- Job: one of four supports on which a robotic mower's outer shell floats. It lets the shell shift when it hits something, then brings it back to centre.
- Datum: the flat base, on the post's axis.
- Below: two spigots, 6.4 mm across and 2.5 mm high, 15 mm fore and aft of the axis. Each takes a 3.5 mm screw with an 11 mm washer.
- Above: a steel ball stud fixed to the shell. Ball 8 mm, centre 39 mm up; neck 4 mm; the underside of its hexagon, 8 mm across flats, is 45 mm up.
- The shell must snap on and pull off by hand.
- Motion: 5 mm fore and aft, 3 mm sideways. Weight carried: about 3 N.
- Room at the base: 46 mm fore and aft, 25 mm across.
- Outdoors, wet grass, 5 to 40 °C.
- 80,000 a year.

The post has to be spring, support and snap socket at once, so I make it one piece of EPDM, which stands weather, pressed in a shut mould.

It is a hollow column, 18 mm across at the foot and 16.5 at the top, with walls of about 4 mm. With a modulus taken as 3 N/mm², 3EI/L³ gives about 0.6 N/mm, so a 5 mm shift is answered with roughly 3 N; that is to be tested.

The stud's hexagon rests on the top face and carries the weight. The ball sits in the bore under a lip with a 4.8 mm hole, which stretches to let it through. A flared mouth leads it in.

The foot is 42 x 20 mm and 3 mm thick. Its 6.6 mm holes pass over the spigots, so the washers stop on these after squeezing the rubber by 0.5 mm. It can't be crushed by a tight screw.

The model, in CadQuery:

```python
"""Shell post. Rubber spring: it bends when the shell is bumped and centres it again, and its lip snaps over a ball stud."""

import math
import cadquery as cq


def slope(degrees):
    return math.tan(math.radians(degrees))


def turned(profile):
    """Revolves a profile of (radius, z) about the z axis."""
    return cq.Workplane("XZ").polyline(profile).close().revolve(360, (0, 0, 0), (0, 1, 0))


POST_H = 45
POST_D, POST_SCREWS, POST_FOOT = 18, 15, 3
SPIGOT_D = 6.4

foot = (
    cq.Workplane("XY")
    .slot2D(2 * POST_SCREWS + 12, POST_D + 2)
    .pushPoints([(-POST_SCREWS, 0), (POST_SCREWS, 0)])
    .circle(SPIGOT_D / 2 + 0.1)
    .extrude(POST_FOOT)
)
post = turned([(0, POST_FOOT), (POST_D / 2, POST_FOOT), (POST_D / 2 - (POST_H - POST_FOOT) * slope(1), POST_H), (0, POST_H)])
bore = turned([(0, 0), (5.2, 0), (4.2, POST_H - 6), (4, POST_H - 4.6), (2.4, POST_H - 2.7), (2.4, POST_H - 1), (3.3, POST_H), (0, POST_H)])

result = foot.union(post).cut(bore)
```
